- Two of these form the level outer lane of a vibratory bowl's floor, where steel brackets gather at the wall and move clockwise to a climbing track.
- Datum: bowl axis; heights above the bench; angles anticlockwise from above.
- Wall: inside radius 197.1. Conical floor: ends at radius 165.24, height 279.4.
- The track, 1.9 mm sheet banked 7° down towards the wall, starts at -10° with its outer edge at 275.2 and climbs 96 mm a turn. It has to rise through this lane.
- Returned brackets enter through the wall from -148° to -200°, over a sill at 276.4.
- No edge may face the moving brackets.
- Load: a 5 kg heap, 49 N, shaken ±0.41 mm at 95 Hz.
- All neighbours are stainless 304.
- 240 a year.

Brackets must pass from this lane to the track without a bump, so it has the track's bank, 7° down towards the wall.

Each piece covers 175°. Two alike make 350° and leave a 10° gap, from -10° to -20°, for the track to come up through. By the gap's end the track has risen 2.7 mm, and its underside is 0.45 mm above the next piece.

The outer edge lies at 275.5 mm. That is 0.3 above the start of the track and 0.9 below the return sill, so brackets step down at both places and meet no edge.

At 32 mm wide, the strip fills the space between floor and wall with 0.05 mm to spare at each side, close enough to weld.

It is 1.9 mm stainless 304, like its neighbours, rolled on edge to a shallow cone. A few hundred a year need no press tool, and strip wastes less than rings cut from sheet.

The model, in build123d:

```python
"""Floor ring. Half of the floor's level outer turn. The climbing track's first stretch, the pick-up, starts in the gap that two of them leave, a little lower, so that no edge faces the feed.

Drawn clockwise from +x, its upper outer edge at z = 0. In the bowl that edge is 275.5 above the bench, and the two pieces start at -20 and -195 degrees."""

import math
from typing import NamedTuple
from build123d import *

SHEET = 1.9
ROOT_GAP = 0.05
WALL_IN = 197.1
FLOOR_Z = 275.5
TRACK_R = WALL_IN - ROOT_GAP
TRACK_W = 32
TRACK_BANK = 7
PICK_UP_START = -10
PICK_UP_LET_IN = 10


def polar(r, angle, centre=(0, 0)):
    return (centre[0] + r * math.cos(math.radians(angle)), centre[1] + r * math.sin(math.radians(angle)))


def bearing(point, centre=(0, 0)):
    return math.degrees(math.atan2(point[1] - centre[1], point[0] - centre[0]))


def sloping(angle, r, z, slope=0):
    """A place whose x points outward and falls by the slope."""
    return Rot(0, 0, angle) * Pos(r, 0, z) * Rot(0, slope, 0)


class Lane(NamedTuple):
    """A strip that is rolled on edge, falls outward by its bank and runs clockwise. r and z place its upper outer edge at the start; a tail runs straight on."""
    r: float
    z: float
    width: float
    bank: float
    start: float
    end: float
    pitch: float = 0
    centre: tuple = (0, 0)
    tail: float = 0

    @property
    def place(self):
        return Pos(*self.centre, self.z) * Rot(0, 0, self.start)

    @property
    def inner(self):
        return self.r - self.width * math.cos(math.radians(self.bank))

    def top(self, r, angle):
        return self.z + self.pitch * (self.start - angle) / 360 + (self.r - r) * math.tan(math.radians(self.bank))

    def underside(self, r, angle):
        return self.top(r, angle) - SHEET / math.cos(math.radians(self.bank))

    def own(self, r, angle):
        """A place about the bowl's axis, as radius and angle about the lane's centre."""
        return math.dist(polar(r, angle), self.centre), bearing(polar(r, angle), self.centre)

    def seat(self, r, angle):
        """A place on its face, x outward."""
        rise = math.degrees(math.atan(self.pitch / (2 * math.pi * r)))
        return Pos(self.centre) * sloping(angle, r, self.top(r, angle), self.bank) * Rot(-rise, 0, 0)


FLOOR_RING = Lane(TRACK_R, FLOOR_Z, TRACK_W, TRACK_BANK, PICK_UP_START - PICK_UP_LET_IN, PICK_UP_START - PICK_UP_LET_IN / 2 - 180)


def climb(section, sweep_angle, pitch):
    """Sweeps a section in the xz plane clockwise round the axis, rising by the pitch."""
    if pitch:
        path = Edge.make_helix(abs(pitch), abs(pitch) * sweep_angle / 360, section.bounding_box().center().X, lefthand=pitch > 0)
        sweep(section, path=path if pitch > 0 else path.rotate(Axis.X, 180), is_frenet=True)
    else:
        revolve(section, axis=-Axis.Z, revolution_arc=sweep_angle)


lane = FLOOR_RING

with BuildSketch(Plane.XZ) as section:
    with Locations(Pos(lane.r, 0) * Rot(0, 0, -lane.bank)):
        Rectangle(lane.width, SHEET, align=Align.MAX)
with BuildPart() as strip:
    climb(section.sketch, lane.start - lane.end, lane.pitch)
    if lane.tail:
        extrude(section.sketch.rotate(Axis.Z, lane.end - lane.start), amount=lane.tail)

result = strip.part
```
